The tilt angle of a rotary table is read on a ring that turns with the body, with a line every 2 degrees (0.8 mm). Please design the fixed mark that it is read against.

It sits on the rounded top of the side plate: a radius of 22.5 mm about the tilt axis, 18 mm wide, and round for 67 degrees each way from the top. The scale ring has the same radius and ends 0.5 mm short of the side plate's inner face. Two M2 threads are provided, 20 degrees either side of the top and 6.5 mm from that inner face. There is no load beyond a wiping rag; coolant and chips are normal. We build 1,000 tables a year.

The mark only has to lie flat on a curve and stay legible, so a strip of 0.76 mm aluminium is enough. It is laser cut, engraved and rolled to the 22.5 mm radius of its seat.

The strip is 12 mm wide and 24 mm long round the curve, about 61 degrees, which stays on the round part of the side plate. Its inner edge is flush with the plate's inner face, so the index line starts 0.5 mm from the scale. The line is 0.3 mm wide, narrow against the 0.8 mm between ticks, and 6 mm long. It is cut 0.3 mm deep, which leaves more than half of the sheet.

Two 2.4 mm holes clear the M2 screws and leave about 3 mm of metal to the ends.

CAD program (CadQuery, mm):

```python
"""Zero plate. Bent round the Z axis, its middle on +X."""

from math import cos, sin
import cadquery as cq

CHEEK_R = 22.5
ZERO_W, ZERO_L, ZERO_SCREW_X, ZERO_SCREW_ANGLE, SHEET = 12, 24, 6.5, 20, 0.76

half = ZERO_L / 2 / CHEEK_R
outer_r = CHEEK_R + SHEET

plate = (
    cq.Workplane("XY")
    .moveTo(CHEEK_R * cos(half), -CHEEK_R * sin(half))
    .lineTo(outer_r * cos(half), -outer_r * sin(half))
    .threePointArc((outer_r, 0), (outer_r * cos(half), outer_r * sin(half)))
    .lineTo(CHEEK_R * cos(half), CHEEK_R * sin(half))
    .threePointArc((CHEEK_R, 0), (CHEEK_R * cos(half), -CHEEK_R * sin(half)))
    .close()
    .extrude(ZERO_W)
)

drill = cq.Workplane("YZ", origin=(0, 0, ZERO_SCREW_X)).circle(2.4 / 2).extrude(outer_r + 1)
for side in (-1, 1):
    plate = plate.cut(drill.rotate((0, 0, 0), (0, 0, 1), side * ZERO_SCREW_ANGLE))

# index line
plate = plate.cut(
    cq.Workplane("XY", origin=(outer_r, 0, 0)).box(0.6, 0.3, ZERO_W / 2, centered=(True, True, False))
)

result = plate
```
